Compressed air or vacuum has to cross from a robot's coupling plate into a tool holder. The plate doesn't come down on the joint; it slides in sideways, flat on the holder's top face, and stops with its air hole over ours. Design the seal that stands in the holder's face, over a 4 mm air way. Its pocket will be machined to suit, within 12 mm across and 8 mm deep. It must seal from vacuum to 6 bar, survive the sliding edge without being pulled out, and push the plate up with no more than 20 N as it slides in, before the air comes on. It is wetted with silicone grease and lives among workshop dust and traces of oil. Customers should be able to replace it by hand. Each holder has two, so 600 a year.

A solid ring stiff enough to stay put would push back hard, so I make the seal hollow. A lip 0.5 mm thick at its 3.6 mm mouth stands 0.6 mm above the face, over a 7.5 mm room. The plate rides up its gentle slope and bends it flat. Air pressure in the room then holds the lip against the plate. Vacuum would suck the lip away, so the outer rim stands 0.3 mm proud and seals instead. I estimate 10 to 13 N of push with the air off, to be tested, since it varies with tenths of a millimetre. At 6 bar the air adds about 27 N, 0.6 N/mm² over the room's 44 mm², and the locked coupling has to hold that too.

The head is 10.5 mm across, and its wall leans in at the heel so that it rolls instead of being crushed. Below, a 7 mm stem with an 8 mm bead snaps into the pocket and resists the drag. The bead is tapered for entry and square on top.

NBR of 60 Shore A tolerates oil. It is compression moulded, and the hollow strips off the core.

The model, in CadQuery:

```python
"""Air seal; heights count from its seat in the pocket, 3 mm below the holder's top face."""

import cadquery as cq

EDGE = 0.3  # height of the bead's straight band, above its taper
SEAL_D, SEAL_MOUTH_D, SEAL_EDGE_R = 10.5, 3.6, 0.4
SEAL_PROUD, SEAL_RIM_PROUD = 0.6, 0.3  # lip and rim, above the holder's top face
SEAL_DEPTH = 3
SEAL_LIP_T, SEAL_LIP_ROOT_T, SEAL_LIP_D = 0.5, 1, 6.8
SEAL_ROOM_D, SEAL_ROOM_FLOOR = 7.5, 1.4  # the hollow under the lip
SEAL_HEEL_D, SEAL_HEEL_H = 8.4, 1.1  # the wall leans in to its seat, and rolls instead of being crushed
SEAL_STEM_D, SEAL_STEM_BORE, SEAL_STEM_L = 7, 5, 4.5
SEAL_BEAD_D, SEAL_BEAD_H = 8, 1.5

bore, stem, bead, mouth, room, r = (size / 2 for size in (SEAL_STEM_BORE, SEAL_STEM_D, SEAL_BEAD_D, SEAL_MOUTH_D, SEAL_ROOM_D, SEAL_D))
bead_top, rim, lip = SEAL_BEAD_H - SEAL_STEM_L, SEAL_DEPTH + SEAL_RIM_PROUD, SEAL_DEPTH + SEAL_PROUD
half = (
    cq.Sketch()
    .polygon([
        (bore, -SEAL_STEM_L), (stem, -SEAL_STEM_L), (bead, bead_top - EDGE), (bead, bead_top), (stem, bead_top), (stem, 0),
        (SEAL_HEEL_D / 2, 0), (r, SEAL_HEEL_H), (r, rim), (SEAL_LIP_D / 2, rim), (mouth, lip), (mouth, lip - SEAL_LIP_T),
        (room, rim - SEAL_LIP_ROOT_T), (room, SEAL_ROOM_FLOOR), (bore, SEAL_ROOM_FLOOR - room + bore), (bore, -SEAL_STEM_L),
    ])
    .vertices(cq.selectors.BoxSelector((room - 0.1, SEAL_HEEL_H + 0.1, -1), (r + 1, lip, 1)))
    .fillet(SEAL_EDGE_R)
    .reset()
)
seal = cq.Workplane("XZ").placeSketch(half).revolve(360, (0, 0, 0), (0, 1, 0))

result = seal
```
